- Left palm of a humanoid robot that shakes hands. Adult size: at most 90 mm wide, and 40 mm thick without the thumb.
- Datum: wrist axis at the joint plane; the fingers point down.
- Wrist: a 12 mm steel tube with a 6 mm bore reaches 14 mm into the palm. It has an M3 cross thread 8.5 mm down.
- Stop: a lug on the forearm, 9.5 to 15 mm from the axis and 60 degrees wide, reaches 5 mm below the plane. The hand turns 210 degrees: relative to the hand, the lug swings from the thumb edge 90 degrees toward the palm side and 120 toward the back. People may twist it with 3 N m.
- Four fingers: 8 mm tongues, 19 mm apart, on one 2 mm pin, 100 mm down and 6 mm toward the back of the hand.
- Thumb: same tongue, 54 mm down, 31 mm to the palm side, 25 mm to the thumb edge, tilted 62 degrees.
- Five tendons come through the tube, one for each digit, and must be reachable. Each is a 0.5 mm wire in a 1.6 mm liner that ends in the palm. It enters its digit 5.3 mm from the pin, on the side to which the digit curls.
- 60 a year.

Tendon ways, a tilted thumb and a rounded skin in one piece can hardly be machined, and 60 a year pay for no mould. So the palm is printed in ABS, lying on the edge of the hand, then drilled for its pins and painted.

It is 78 mm wide and 32 mm thick, but 36 mm at the ring round the wrist, which is within the 40 mm allowed. Each finger hangs in a fork 16 mm wide with a slot of 8.6 mm, which leaves ears of 3.7 mm.

A pocket open to the back lets the tendons spread from the tube to the digits. A lid closes it, so they can be reached without taking the hand off.

Round the wrist is a ring of 36 mm with the stop's groove in it, and 2.6 mm of wall outside. At 3 N m the lug pushes with about 245 N, near 10 MPa on the plastic.

The tube's socket is slightly wide and set off to one side, so the M3 screw pulls the tube firmly against one wall.

CAD program (CadQuery, mm):

```python
"""Palm left."""

import math
import cadquery as cq

SIDES = 1, -1
HALVES = FRONT, BACK = -1, 1
FAR = 1000  # beyond any piece
FIT = 0.1  # room round what lies in a printed pocket
SOCKET_RELIEF = 0.15  # a cross screw draws a spindle to one side of its printed socket; the other side stands off by twice this
WRIST_RANGE = (-120, 90)
LEAD_IN = 0.6
BEARINGS = {"6801": (12, 21, 5, 14.9)}
WRIST_SPUR = {"bearing": "6801", "bore": 6, "tail": 14, "cross": 8.5}
STOP_PLAY = 0.15  # a hard stop stands so far beyond the end of the range
JOINT_GAP = 0.5
WRIST_LUG = (9.5, 15, 5, 60)
PALM_ROWS = [(-90, -4, 15, 39, 39, 4.5), (-70, -11, 17, 39, 38, 3.4), (-45, -15, 17, 35, 33, 2.8), (-24, -15, 16, 23, 21, 2.3), (-12, -14, 14, 15, 15, 2), (-JOINT_GAP, -14, 14, 14, 14, 2)]
WRIST_RING = (36, 8)  # diameter, and how far it reaches below the joint plane
PALM_LID, PALM_LID_X, PALM_LID_SCREWS = (50, 44, -60), 12.5, [(0, -44), (0, -77)]
FINGER_W = 16
FINGER_SLOT = 8.6
FINGER_CLEAR = 8.4
FINGER_PIN = 2
TENDON_X = 5.3
TENDON_HOLE = 2.2
FINGER_BACK = 5.3
KNUCKLE_X = 6
KNUCKLE_Z = -100
FINGER_PITCH = 19
PIN_GRIP = 0.03
PIN_PLAY = 0.2
PALM_SCREW_SEAT = 11
FINGERS = {"index": "Phalanx", "middle": "Long phalanx", "ring": "Phalanx", "little": "Short phalanx"}
THUMB_AT = (-31, -25, -54)
THUMB_ANGLE = 62
CLEAR = {2: 2.4, 2.9: 3.4, 3: 3.4, 3.5: 4, 4: 4.5, 4.2: 4.8, 5: 5.5, 6: 6.6, 8: 9}
PILOT = {2: 1.6, 2.9: 2.3, 3.5: 2.8, 4.2: 3.3}


def sin(degrees):
    return math.sin(math.radians(degrees))


def cos(degrees):
    return math.cos(math.radians(degrees))


def steps(first, last, count):
    return [first + (last - first) * k / count for k in range(count + 1)]


def block(x, y, z):
    """A box between two values on each axis."""
    size = [span[1] - span[0] for span in (x, y, z)]
    return cq.Workplane("XY").box(*size, centered=False).translate((x[0], y[0], z[0]))


def rod(d, start, end):
    run = cq.Vector(*end) - cq.Vector(*start)
    return cq.Workplane(cq.Plane(origin=start, normal=run)).circle(d / 2).extrude(run.Length)


def turned(profile):
    """Revolves (diameter, z) corners about z."""
    return cq.Workplane("XZ").polyline([(d / 2, z) for d, z in profile]).close().revolve(360, (0, 0, 0), (0, 1, 0))


def sector(inner, outer, start, end, z0, z1):
    """Part of a ring about z, between two angles from +x."""
    return (
        cq.Workplane("XZ")
        .center((inner + outer) / 2, (z0 + z1) / 2)
        .rect(outer - inner, z1 - z0)
        .revolve(end - start, (-(inner + outer) / 2, 0, 0), (-(inner + outer) / 2, 1, 0))
        .rotate((0, 0, 0), (0, 0, 1), start)
    )


def stop_groove(lug, span, face, rim=0.4):
    """Sunk into the face below a lug, which swings in it through that span."""
    inner, outer, high, angle = lug
    past = angle / 2 + math.degrees(STOP_PLAY / outer)
    return sector(inner - 0.4, outer + rim, -90 + span[0] - past, -90 + span[1] + past, face - high - 0.4, face + 1)


def socket(d, mouth, floor):
    """The room of a blind bore along z, with a lead-in."""
    inward = math.copysign(LEAD_IN, floor - mouth)
    return turned([(0, mouth - inward), (d + 4 * LEAD_IN, mouth - inward), (d, mouth + inward), (d, floor), (0, floor)])


def eased(rows, at):
    """The other columns of rows at that value of the first, on curves that never overshoot."""
    k = max(i for i in range(len(rows) - 1) if i == 0 or rows[i][0] <= at)

    def rate(i, c):
        return (rows[i + 1][c] - rows[i][c]) / (rows[i + 1][0] - rows[i][0])

    def slope(i, c):
        before, after = rate(max(i - 1, 0), c), rate(min(i, len(rows) - 2), c)
        return 2 * before * after / (before + after) if before * after > 0 else 0

    h = rows[k + 1][0] - rows[k][0]
    t = (at - rows[k][0]) / h
    return [(1 + 2 * t) * (1 - t) ** 2 * rows[k][c] + t * (1 - t) ** 2 * h * slope(k, c) + t * t * (3 - 2 * t) * rows[k + 1][c] + t * t * (t - 1) * h * slope(k + 1, c)
            for c in range(1, len(rows[0]))]


def oval(angle, fullness):
    """A point of the unit superellipse: across, and toward the front or back."""
    r = (abs(sin(angle)) ** fullness + abs(cos(angle)) ** fullness) ** (-1 / fullness)
    return r * sin(angle), r * cos(angle)


def limb(rows, count=12):
    """A limb lofted along z through rows."""
    sections = []
    for z in steps(rows[0][0], rows[-1][0], count):
        inner, outer, front, back, fullness = eased(rows, z)
        middle, wide = (inner + outer) / 2, (outer - inner) / 2
        arcs = []
        for way in HALVES:
            deep = front if way == FRONT else back
            points = [cq.Vector(middle + wide * u, way * deep * v if abs(v) > 1e-9 else 0, z) for u, v in (oval(a, fullness) for a in steps(-90, 90, 12))]
            rise = cq.Vector(0, way * deep * math.radians(15), 0)
            arcs.append(cq.Edge.makeSpline(points, tangents=[rise, rise * -1], parameters=list(range(len(points))), scale=False))
        sections.append(cq.Wire.assembleEdges(arcs))
    return cq.Workplane(obj=cq.Solid.makeLoft(sections))


def finger_body(top, bottom):
    return (
        cq.Workplane("XY", origin=(0, 0, bottom))
        .rect(FINGER_W, FINGER_W)
        .extrude(top - bottom)
        .edges("|Z")
        .fillet(5)
    )


def knuckle_fork(length):
    """A body that ends in two round ears, with a back wall between them."""
    ears = finger_body(0, -FINGER_W).intersect(rod(FINGER_W, (0, -FINGER_W, 0), (0, FINGER_W, 0)))
    slot = (-FINGER_SLOT / 2, FINGER_SLOT / 2)
    return (
        finger_body(length, 0)
        .union(ears)
        .cut(block((-FINGER_W, FINGER_BACK), slot, (0, FINGER_CLEAR)))
        .cut(block((-FINGER_W, FINGER_W), slot, (-FINGER_W, 0)))
        .cut(rod(FINGER_PIN - PIN_GRIP, (0, -FINGER_W, 0), (0, FINGER_W, 0)))
    )


THUMB_FRAME = cq.Location(THUMB_AT) * cq.Location((0, 0, 0), (0, 1, 0), THUMB_ANGLE) * cq.Location((0, 0, 0), (0, 0, 1), 180)
KNUCKLE_YS = [(k - 1.5) * FINGER_PITCH for k in range(len(FINGERS))]


def palm_lid_room(grow):
    wide, high, middle = PALM_LID
    return (
        cq.Workplane("YZ", origin=(PALM_LID_X, 0, middle))
        .rect(wide + 2 * grow, high + 2 * grow)
        .extrude(FAR)
        .edges("|X")
        .fillet(9 + grow)
    )


def tendon_pocket():
    wide, high, middle = PALM_LID
    room = cq.Workplane("YZ", origin=(-3, 0, middle)).rect(wide - 5, high - 5).extrude(FAR).edges("|X").fillet(7)
    room = room.cut(cq.Workplane("YZ", origin=(-3, 0, 0)).pushPoints(PALM_LID_SCREWS[1:]).rect(7, 9).extrude(FAR))
    for way in SIDES:
        post = (
            cq.Workplane("YZ", origin=(-3, way * 23, PALM_LID_SCREWS[0][1] + 4))
            .rect(15, 15)
            .extrude(FAR)
            .edges("|X")
            .fillet(3)
        )
        room = room.cut(post)
    return room


def make_palm():
    """Origin on the wrist's axis, in the joint plane; the palm begins 0.5 below it. The palm side is at -x, the thumb edge at -y."""
    ring, ring_end = WRIST_RING
    bearing, bore, tail, cross = (WRIST_SPUR[key] for key in ("bearing", "bore", "tail", "cross"))

    # of the thumb
    sections = []
    for z, size, corner in ((FINGER_CLEAR + 0.5, (FINGER_W + 0.4, FINGER_W + 0.4), 5), (24, (24, 20), 8), (40, (22, 16), 7)):
        at = cq.Location((-(z - FINGER_CLEAR) * 0.12, -(z - FINGER_CLEAR) * 0.4, z))
        outline = cq.Sketch().rect(*size).vertices().fillet(corner).reset()
        sections.append(outline.faces().val().outerWire().moved(at))
    ball = cq.Solid.makeLoft(sections)

    inner = socket(BEARINGS[bearing][0] + FIT + 2 * SOCKET_RELIEF, -JOINT_GAP, -tail).translate((0, -SOCKET_RELIEF, 0))
    inner = inner.union(rod(bore + 1, (0, 0, -42), (0, 0, -tail)))
    inner = inner.union(tendon_pocket())  # the tendons spread in this pocket
    inner = inner.union(palm_lid_room(0.2))
    for y in KNUCKLE_YS:
        inner = inner.union(rod(TENDON_HOLE + 0.4, *palm_way(y)))
    inner = inner.union(rod(TENDON_HOLE + 0.4, *thumb_way()))
    # the pin runs clear through the two innermost ears
    inner = inner.union(rod(FINGER_PIN + 2 * PIN_PLAY, (KNUCKLE_X, -FINGER_PITCH / 2, KNUCKLE_Z), (KNUCKLE_X, FINGER_PITCH / 2, KNUCKLE_Z)))
    for y, z in palm_lid_screws():
        inner = inner.union(rod(PILOT[2], (PALM_LID_X + 1, y, z), (PALM_LID_X - 7, y, z)))
    inner = inner.union(rod(CLEAR[3], (0, 0, -cross), (0, FAR, -cross)))
    inner = inner.union(rod(6.2, (0, PALM_SCREW_SEAT, -cross), (0, FAR, -cross)))

    palm = limb(PALM_ROWS, count=14)
    # the stop's groove lies in this ring
    palm = palm.union(turned([(0, -JOINT_GAP), (ring, -JOINT_GAP), (ring, -ring_end), (ring - 10, -ring_end - 3), (0, -ring_end - 3)]))
    palm = palm.union(cq.Workplane(obj=ball.moved(THUMB_FRAME)))
    palm = palm.union(cq.Workplane(obj=knuckle_fork(FINGER_CLEAR + 2).val().moved(THUMB_FRAME)))
    knuckle = knuckle_fork(13)
    for y in KNUCKLE_YS:
        palm = palm.union(knuckle.translate((KNUCKLE_X, y, KNUCKLE_Z)))
    palm = palm.cut(inner)
    return palm.cut(stop_groove(WRIST_LUG, [-end for end in WRIST_RANGE[::-1]], -JOINT_GAP))


def palm_lid_screws():
    return [(19, PALM_LID_SCREWS[0][1]), (-19, PALM_LID_SCREWS[0][1]), PALM_LID_SCREWS[1]]


def palm_way(y):
    """A tendon's hole, from the palm's pocket, where its liner ends, to a finger's fork."""
    return (KNUCKLE_X - TENDON_X, y * 0.6, -73), (KNUCKLE_X - TENDON_X, y * 1.03, KNUCKLE_Z + FINGER_CLEAR - 1.5)


def thumb_way():
    return (1, -12, -54), (THUMB_FRAME * cq.Location((-TENDON_X, 0.5, FINGER_CLEAR - 1.5))).toTuple()[0]


result = make_palm()
```
